- This is the roof of a drone's centre body, 40 mm above a matching floor. Datum: body centre; six arms every 60° from +x.
- Arm clamp blocks, 48 x 8 mm, press on it from below at radii 170 and 230 mm; M4 bolts lie 19.5 mm either side of each arm's line. The outer blocks push up with 950 N.
- Four leg sockets end under it at (±138, ±138), held by M6 screws from above. A hard landing pushes up with 320 N on a leg.
- A circuit board 140 mm across, with plugs out to radius 90 mm, must be fitted and serviced from above.
- A domed cover closes that access. Its flange seals outside a hexagon 248 mm across flats and rounded to 40 mm radius at its corners, with M3 screws at radius 152 mm on the arm lines.
- Side-wall pegs, 4 mm: 205 mm out, 74 mm either side of the lines midway between arms.
- Mast foot, 14 mm, at (-190, 40); cable grommet for a 20 mm hole at (15, -172).
- Rain and spray. 60 a year.

The roof has to be stiff at the arms and open in the middle. I cut it by laser from 2 mm 6061-T6, then anodise it.

The opening is a hexagon, 240 mm across flats with 30 mm corners. The board and its plugs need a 180 mm circle, so hands fit round them. The hexagon also stays 3 to 4 mm inside the cover's sealing line. Some 84 mm of plate remains between the opening and the outer edge midway between arms, and this closed ring ties the clamps together.

Six tips, 54 mm wide, reach 235.5 mm to cover the outer clamp blocks; the sides curve in to 204 mm. The cover's M3 screws need threads that 2 mm sheet can't give, so their holes are 4.2 mm for press-in nuts. The leg holes are only 6.6 mm: the sockets bear on the plate round the screw, and landing loads go in by contact.

The part in CadQuery (millimetres):

```python
"""Upper plate. z = 0 is its underside, 20 mm above the body centre."""

import math
import cadquery as cq

ARMS = range(6)
ARM_STEP = 60
CLEAR = {3: 3.4, 4: 4.5, 5: 5.5, 6: 6.6, 8: 9}
CLINCH_HOLE = {3: 4.2, 4: 5.4}
PLATE_T = 2
PLATE_TIP, PLATE_TIP_W, PLATE_WAIST = 235.5, 54, 204
HATCH_APOTHEM, HATCH_CORNER = 120, 30
WALL_PEG_Y = 74
WALL_PEG_X = 205
WALL_PEG_D = 4
CLAMP_RADII = (170, 230)
CLAMP_PITCH = 39
GROMMET_HOLE = 20
UPPER_GROMMET = (15, -172)
CANOPY_SCREW_R = 152
MAST_AT = (-190, 40)
MAST_PILOT = 14
LEG_XY = 138
SIDES = (1, -1)
CORNERS = ((1, 1), (-1, 1), (-1, -1), (1, -1))


def polar(r, degrees):
    return r * math.cos(math.radians(degrees)), r * math.sin(math.radians(degrees))


def turn(point, degrees):
    c, s = polar(1, degrees)
    return point[0] * c - point[1] * s, point[0] * s + point[1] * c


def hexagon(apothem, corner, height):
    across_corners = 2 * apothem / math.cos(math.radians(30))
    return cq.Workplane("XY").polygon(6, across_corners).extrude(height).edges("|Z").fillet(corner)


CLAMP_SCREWS = [turn((r, s * CLAMP_PITCH / 2), k * ARM_STEP) for k in ARMS for r in CLAMP_RADII for s in SIDES]
WALL_PEGS = [turn((WALL_PEG_X, s * WALL_PEG_Y), (k + 0.5) * ARM_STEP) for k in ARMS for s in SIDES]
CANOPY_SCREWS = [polar(CANOPY_SCREW_R, k * ARM_STEP) for k in ARMS]
LEGS = [(a * LEG_XY, b * LEG_XY) for a, b in CORNERS]


def plate_outline():
    outline = cq.Workplane("XY").moveTo(PLATE_TIP, -PLATE_TIP_W / 2)
    for k in ARMS:
        a, b = (turn((PLATE_TIP, s * PLATE_TIP_W / 2), k * ARM_STEP) for s in (-1, 1))
        outline = outline.lineTo(*b).threePointArc(polar(PLATE_WAIST, (k + 0.5) * ARM_STEP), turn(a, ARM_STEP))
    return outline.close()


plate = plate_outline().extrude(PLATE_T).edges("|Z").fillet(4)
plate = plate.cut(hexagon(HATCH_APOTHEM, HATCH_CORNER, PLATE_T))

for places, d in (
    (CLAMP_SCREWS, CLEAR[4]),
    (WALL_PEGS, WALL_PEG_D + 0.4),
    (LEGS, CLEAR[6]),
    (CANOPY_SCREWS, CLINCH_HOLE[3]),
    ([MAST_AT], MAST_PILOT + 0.3),
    ([UPPER_GROMMET], GROMMET_HOLE),
):
    plate = plate.faces(">Z").workplane(origin=(0, 0, 0)).pushPoints(places).hole(d)

result = plate
```
